The encoder at the back of a servo motor needs a removable, splash-proof cover. The motor's gasket face is 0, with lengths to the rear.

- Outline at the face: 40 mm square. The two corners nearest the threads below have a 3 mm radius, the other two 21.5 mm. On side +X a flat pad, 26 mm wide and centred, fills out part of one of these round corners; the step below does not follow it.
- The gasket is 1.5 mm thick and wants 0.35 mm of squeeze. A metal step inside it stands 2.3 mm high, its edge 1.75 mm inside the outline.
- Two M2.5 threads, 6.8 mm deep, open in the step at (9, 16) and (-9, -16) mm from the axis.
- Inside: an encoder 32 mm across up to 17.5 mm, then a plug and looped wires up to 30 mm.
- Side +X carries a cable outlet of 13.5 x 26 mm, starting at 10.8 mm. It has two 2.2 mm tapping screws at 17.55 mm, 9.5 mm either side of centre, and a 6 mm wire passage at 18.6 mm.
- Room: 48 mm to the rear.
- IP55, about 75 °C, flame-retardant.
- 5,000 a year.

A deep box with bosses and a cable seat suits moulding, and 5,000 a year pays for the tool. PBT-GF30 V0 is stiff, stands the heat and is flame-retardant.

Walls are 1.6 mm and the end 2 mm, with 0.6° of draft inside and out so that thickness stays even. The end's inside edge has a 0.8 mm radius. The cover is 32.65 mm long and leaves slack for the wires.

Rubber should not set the cover's height. Four ribs beside the screws land on the metal step and stop the rim 1.15 mm above the face, which is the squeeze asked.

The two long M2.5 screws sit in notches 3 mm deep. Under each head a recess, 4.1 mm across and 1.3 mm deep, holds an O-ring on the shank, so no water follows the screw. A washer, 6 mm across and 0.5 mm thick, goes between them: the 4.5 mm head alone would overlap the recess by only 0.2 mm all round.

The cable side is squared off to give its outlet a flat seat. Ribs behind it take the tapping screws in blind 1.8 mm holes, 5.1 mm deep.

The model, in build123d:

```python
"""Encoder cover. z = 0 is its rim, 1.15 mm behind the gasket face, and z runs to the rear.

Constants that end in _X are places along the motor, where the gasket face is at 106.7. The plateau is the metal step.
"""

import math
from build123d import *

EDGE = 0.3
CLEAR = {2: 2.4, 2.2: 2.6, 2.5: 2.9, 3: 3.4, 4: 4.3}
GLAND_DEPTH = 0.8
FRAME, ROUND_CORNER, SQUARE_CORNER = 40, 21.5, 3
FRAME_X, FRAME_L, REAR_BRACKET_L = 55, 38, 13.7
COVER_END_X = 140.5
REAR_BRACKET_X = FRAME_X + FRAME_L
COVER_DRAFT = 0.6
COVER_WALL, COVER_END, COVER_EDGE = 1.6, 2, 1.5
COVER_SCREW = 2.5
COVER_SCREW_AT = (9, 16)
COVER_NOTCH_D = 6.4
COVER_NOTCH_DEPTH = 3
COVER_BLEND = COVER_WALL / 2  # inside, where the walls meet the end
PLATEAU_X = 109
GASKET_T, GASKET_SQUEEZE = 1.5, 0.35  # its seat and the plateau, which stops the cover, are milled in one set-up
COVER_X = REAR_BRACKET_X + REAR_BRACKET_L + GASKET_T - GASKET_SQUEEZE
COVER_L = COVER_END_X - COVER_X
SHANK_GLAND_L = 1.3
STOP_RIB = (1.2, 4)
STOP_RIB_PITCH = 5
OUTLET_L = 13.5
OUTLET_W = 26
ENCODER_OUTLET_X = 117.5
ENCODER_PAD_Y = 19.82
OUTLET_SCREW_AT = 9.5
WAY_AT = 7.8
SLEEVE_D = 6
SLEEVE_L = 3.4
TAPPING_PILOT = 1.8
PILOT_DEPTH = 5.1
RIB_W = 3.8
RIB_Y = 12.5
RIB_PLAY = 0.4
ENCODER_D = 32


def lean(length, degrees):
    return length * math.tan(math.radians(degrees))


def body_section(inset=0.0, pad=False):
    """The motor's section, so far inside its skin. The pad squares off part of one round corner, under a lead outlet."""
    half, reach = FRAME / 2 - inset, OUTLET_W / 2 - inset
    with BuildSketch() as section:
        Rectangle(2 * half, 2 * half)
        fillet([v for v in section.vertices() if v.X * v.Y < 0], ROUND_CORNER - inset)
        fillet([v for v in section.vertices() if v.X * v.Y > half * half - 1], SQUARE_CORNER - inset)
        if pad:
            with Locations((half / 2, 0)):
                Rectangle(half, 2 * reach)
    return section.sketch


def drafted(inset, z_from, z_to, degrees, pad=False):
    """Two sections to loft through, the second smaller by the draft."""
    return [Pos(0, 0, z_from) * body_section(inset, pad), Pos(0, 0, z_to) * body_section(inset + lean(abs(z_to - z_from), degrees), pad)]


OUTWARD = Rot(0, 90, 0)
COVER_SCREW_PLACES = [(way * COVER_SCREW_AT[0], way * COVER_SCREW_AT[1]) for way in (1, -1)]
OUTLET_SIDES = (OUTLET_SCREW_AT, -OUTLET_SCREW_AT)
COVER_PAD_L = ENCODER_OUTLET_X + OUTLET_L - COVER_X
ENCODER_WAY_Z, ENCODER_SCREW_Z = (ENCODER_OUTLET_X + along - COVER_X for along in (WAY_AT, OUTLET_L / 2))


def cover_body(inset, pad_end, end):
    with BuildPart() as body:
        loft(drafted(inset, 0, pad_end, COVER_DRAFT, pad=True), ruled=True)
        loft(drafted(inset + lean(pad_end, COVER_DRAFT), pad_end, end, COVER_DRAFT), ruled=True)
    return body.part


def screw_notches(width):
    with BuildSketch() as notches:
        with Locations(*[(x, y + math.copysign(width / 2, y)) for x, y in COVER_SCREW_PLACES]):
            SlotCenterToCenter(width, width, rotation=90)
    return notches.sketch


with BuildPart() as room:
    add(cover_body(COVER_WALL, COVER_PAD_L - COVER_WALL, COVER_L - COVER_END))
    extrude(Pos(0, 0, COVER_L - COVER_NOTCH_DEPTH - COVER_END) * screw_notches(COVER_NOTCH_D + 2 * COVER_WALL), COVER_L, mode=Mode.SUBTRACT)
    fillet(room.faces().sort_by(Axis.Z)[-1].edges(), COVER_BLEND)
    with BuildSketch(Plane.XY.offset(ENCODER_SCREW_Z - RIB_W * 0.75)):  # ribs that take the outlet's screws
        with Locations(*[(RIB_Y + FRAME / 4, y) for y in OUTLET_SIDES]):
            Rectangle(FRAME / 2, RIB_W)
        Circle(ENCODER_D / 2 + RIB_PLAY, mode=Mode.SUBTRACT)
    extrude(amount=COVER_L, taper=-COVER_DRAFT, mode=Mode.SUBTRACT)
    with BuildSketch(Plane.XY.offset(PLATEAU_X - COVER_X)):  # ribs that land on the plateau, and set the gasket's squeeze
        with Locations(*[(x, y + math.copysign(STOP_RIB[1] / 2, y)) for x, y in COVER_SCREW_PLACES]):
            with GridLocations(STOP_RIB_PITCH, 0, 2, 1):
                Rectangle(*STOP_RIB)
    extrude(amount=COVER_L, taper=-COVER_DRAFT, mode=Mode.SUBTRACT)
with BuildPart() as cover:
    add(cover_body(0, COVER_PAD_L, COVER_L))
    fillet(cover.faces().sort_by(Axis.Z)[-1].edges(), COVER_EDGE)
    add(room.part, mode=Mode.SUBTRACT)
    extrude(Pos(0, 0, COVER_L - COVER_NOTCH_DEPTH) * screw_notches(COVER_NOTCH_D), COVER_L, mode=Mode.SUBTRACT)
    with Locations(*[(*p, COVER_L - COVER_NOTCH_DEPTH) for p in COVER_SCREW_PLACES]):  # an O-ring seals on each screw's plain shank
        CounterBoreHole(CLEAR[COVER_SCREW] / 2, COVER_SCREW / 2 + GLAND_DEPTH, SHANK_GLAND_L, COVER_END + EDGE)
    with Locations(Pos(FRAME / 2, 0, ENCODER_WAY_Z) * OUTWARD):
        Hole(SLEEVE_D / 2, SLEEVE_L)
    with Locations(*[Pos(ENCODER_PAD_Y, y, ENCODER_SCREW_Z) * OUTWARD for y in OUTLET_SIDES]):  # blind
        Hole(TAPPING_PILOT / 2, PILOT_DEPTH)

result = cover.part
```
